This part closes a window of 133 × 842 mm in the top or, turned over, in the bottom of a steel busbar box, and holds the glands of single-core cables that carry up to 500 A each. Measured from the box's back and its mid-length, the top window's centre is at 92.5 and +10, with M6 nuts round it in two rows 153 apart, seven at 134 pitch; M40 glands stand at 112 out, ±35, and 127 out, ±105, M25 glands at 100 out, -278 to -158 and +198 to +318 in steps of 40, and at 48 out, ±387, and one M32 at 93 out, +406. In the bottom, every sign along the box changes. Between plate and box lies a foam gasket 3 thick, squeezed to 2, with a steel spacer 12 across and 2 thick at each screw as a stop. The lower one carries 300 N of cable, a short circuit pushes a gland sideways with an estimated 1.75 kN, the plate must be earthed through its screws, and 2,000 a year go into indoor boxes of IP42.

A steel ring round one single-core cable heats up, because nothing cancels that core's field. So the plate with the separate holes is aluminium, 5052-H32, and the steel keeps only the common window.

It is flat, 175 × 868 × 2.5, and laser cut. It laps the window by 21 along the sides, where the fourteen screw holes of 6.6 are, and by 13 at the ends. The bottom's window, nuts and cables lie like the top's, turned half round about a line from back to front, so the same plate serves both.

Gland holes are 0.3 over the thread: four of 40.3, one of 32.3 and ten of 25.3. Suppose all fifteen lay on one line and the 300 N hung there, midway between the screw rows. Then 300 × 153 / 4 = 11.5 N·m would act on 421 mm of metal, at 26 MPa. The sideways push bears on a hole's edge with 1,750 / (25 × 2.5) = 28 MPa.

The plate is powder coated, with the seats of screws, spacers and glands masked so that they bond.

The model, in FreeCAD:

```python
"""Gland plate, as it lies on top of the box.

The origin is the middle of its inner face, 92.5 from the box's back and 10 from its mid-length.
x runs away from the back, y along the box and z outward.
"""

import math

import FreeCAD as App
import Part
from FreeCAD import Vector

POLES = (1.5, 0.5, -0.5, -1.5)  # L1, L2, L3 and N, in pitches above the middle
FEEDER, OUTGOING = 12, 10  # the two kinds of cable, named by the threads of their live terminals in the box, M12 and M10
WAY_Y = 238
WAYS = ((-WAY_Y, OUTGOING), (0, FEEDER), (WAY_Y, OUTGOING))
LANE = {FEEDER: 70, OUTGOING: 40}  # from cable to cable
WAY_LANES = {FEEDER: (0,), OUTGOING: (-0.5, 0.5)}  # one terminal for the feeder; one each for ways below and above
GLAND_X, GLAND_Y = 92.5, 10  # the upper plate's middle; it reaches further at the end that takes the feeder's earth
LIVE_ROW, RISER_ROW = {FEEDER: 112, OUTGOING: 100}, 127  # from the wall: live cables pass in front of the bars
EARTH_ROW = {FEEDER: 93, OUTGOING: 48}  # from the wall: earths pass beyond the bars' ends
GLAND_PLATE, GLAND_THICK = (175, 868), 2.5
GLAND_CORNER = 6
GLAND_SCREWS = (153, 134, 2, 7)  # pitches and counts
LIVE_GLAND = {FEEDER: 40, OUTGOING: 25}  # EN 60423, for cables of 240 to 300 mm2 and of 70 mm2
EARTH_GLAND = {FEEDER: 32, OUTGOING: 25}  # EN 60423, for earths of half those sections
GLAND_PLAY = 0.3
EARTH_LANE = {FEEDER: 406, OUTGOING: 387}
CLEARANCE = {6: 6.6, 8: 9, 10: 11, 12: 13}  # ISO 273
SCREW = 6


def terminals(pole):
    """Place along the bar and thread of each way's terminal. They step sideways from pole to pole, so that every cable has a free lane."""
    return [(y - pole * LANE[size], size) for y, size in WAYS]


def on_riser(pole, size):
    return size == FEEDER and abs(pole) == POLES[0]


def gland_holes():
    """Place on the upper plate and thread of each gland: for each way four live cables and an earth. Turned over, it serves below."""
    live = [(RISER_ROW if on_riser(pole, size) else LIVE_ROW[size], y + WAY_LANES[size][-1] * LANE[size], LIVE_GLAND[size])
            for pole in POLES for y, size in terminals(pole)]
    earths = [(EARTH_ROW[size], math.copysign(EARTH_LANE[size], y), EARTH_GLAND[size]) for y, size in WAYS]
    return [(x - GLAND_X, y - GLAND_Y, thread) for x, y, thread in live + earths]


def hole(x, y, diameter):
    return Part.makeCylinder(diameter / 2, GLAND_THICK + 2, Vector(x, y, -1))


width, height = GLAND_PLATE
plate = Part.makeBox(width, height, GLAND_THICK, Vector(-width / 2, -height / 2, 0))
corners = [e for e in plate.Edges if e.BoundBox.ZLength > GLAND_THICK / 2]
plate = plate.makeFillet(GLAND_CORNER, corners)

pitch_x, pitch_y, columns, rows = GLAND_SCREWS
holes = [hole((i - (columns - 1) / 2) * pitch_x, (j - (rows - 1) / 2) * pitch_y, CLEARANCE[SCREW])
         for i in range(columns) for j in range(rows)]
for x, y, size in gland_holes():  # gland holes M40, M32 and M25, EN 60423
    holes.append(hole(x, y, size + GLAND_PLAY))

result = plate.cut(holes)
Part.show(result)
```
